Under a drone's open cargo bay goes a floor on which a lift-out box, 464 x 260 mm outside, stands on its lower edges. With its load the box weighs 6.7 kg, and a hard landing presses it down with about 700 N. Datum is the bay's centre, x forward.

The floor hangs under four corner brackets with M4 threads at x = ±233 and ±271, y = ±142 mm. The brackets' lower parts fill x = ±226 to ±278 outboard of y = ±151. Elsewhere there is room to x = ±285 and y = ±162. An altimeter hangs below on M3 screws at x = -218, y = 0 and -70; its lead comes up at x = -245, y = 0 through a grommet for a 9 mm hole. The bay is open to rain. Five a year.

I make a shallow tray from 1.21 mm 5052-H32: laser-cut, four edges turned up on the brake, then anodised. This alloy takes the 2 mm inside bend without trouble and stands salt.

The flanges are 13 mm high and stiffen a thin sheet that is fixed only at its corners. The tray is 566 mm long and 318 mm wide, but narrows to 298 mm at the ends, where it passes between the brackets. The side flanges stop at x = ±218, short of them. The open corners also spare any corner forming.

The box's corners stand about 12 mm from the nearest screws, so its weight reaches the brackets over a short path. Local bending of the sheet there in a hard landing is the point to test.

Rain falls straight in. Six 8 mm holes drain the floor under the box, inside the ring of its lower edges; what falls outside the box runs off at the tray's open corners. The cut edges are broken 0.3 mm.

The model, in CadQuery:

```python
"""Floor."""

import cadquery as cq

STATION = 252
CLEAR = {3: 3.4, 4: 4.5, 5: 5.5, 6: 6.6, 8: 9}  # clearance holes, ISO 273 medium
SHEET, SHEET_R = 1.21, 2
FLOOR_L = 283
FLOOR_W = 159
FLOOR_END_W = 149
FLOOR_FLANGE = 13
FLOOR_SIDE_L = 218
FLOOR_SCREW_X, FLOOR_SCREW_Y, FLOOR_DRAIN_D = 19, 142, 8
ALTIMETER_X = -218
ALTIMETER_Y = -35
ALTIMETER_SCREW_Y = 35
ALTIMETER_WAY_X = -245
LEAD_WAY_D = 9
BOTH = (1, -1)

FLOOR_SCREWS = [(e * STATION + t * FLOOR_SCREW_X, e * s * FLOOR_SCREW_Y) for e in BOTH for s in BOTH for t in BOTH]
ALTIMETER_HOLES = [(ALTIMETER_X, ALTIMETER_Y + s * ALTIMETER_SCREW_Y) for s in BOTH]
FLOOR_HOLES = ([(x, y, CLEAR[4]) for x, y in FLOOR_SCREWS] + [(x, y, CLEAR[3]) for x, y in ALTIMETER_HOLES] + [(ALTIMETER_WAY_X, 0, LEAD_WAY_D)]
               + [(x, y, FLOOR_DRAIN_D) for x in (-150, 0, 150) for y in (-100, 100)])  # the last six drain the bay


def channel(plane, edge, half):
    """A strip of sheet with both edges, at this distance along the plane's x axis, turned up."""
    r = SHEET_R + SHEET
    return (
        cq.Workplane(plane)
        .lineTo(edge - r, 0)
        .tangentArcPoint((edge, r), relative=False)
        .lineTo(edge, FLOOR_FLANGE)
        .lineTo(edge - SHEET, FLOOR_FLANGE)
        .lineTo(edge - SHEET, r)
        .tangentArcPoint((edge - r, SHEET), relative=False)
        .lineTo(0, SHEET)
        .mirrorY()
        .extrude(half, both=True)
    )


# A shallow tray under the bay
floor = channel("XZ", FLOOR_L, FLOOR_END_W).union(channel("YZ", FLOOR_W, FLOOR_SIDE_L))
for x, y, d in FLOOR_HOLES:
    floor = floor.cut(cq.Workplane("XY").center(x, y).circle(d / 2).extrude(SHEET))

result = floor
```
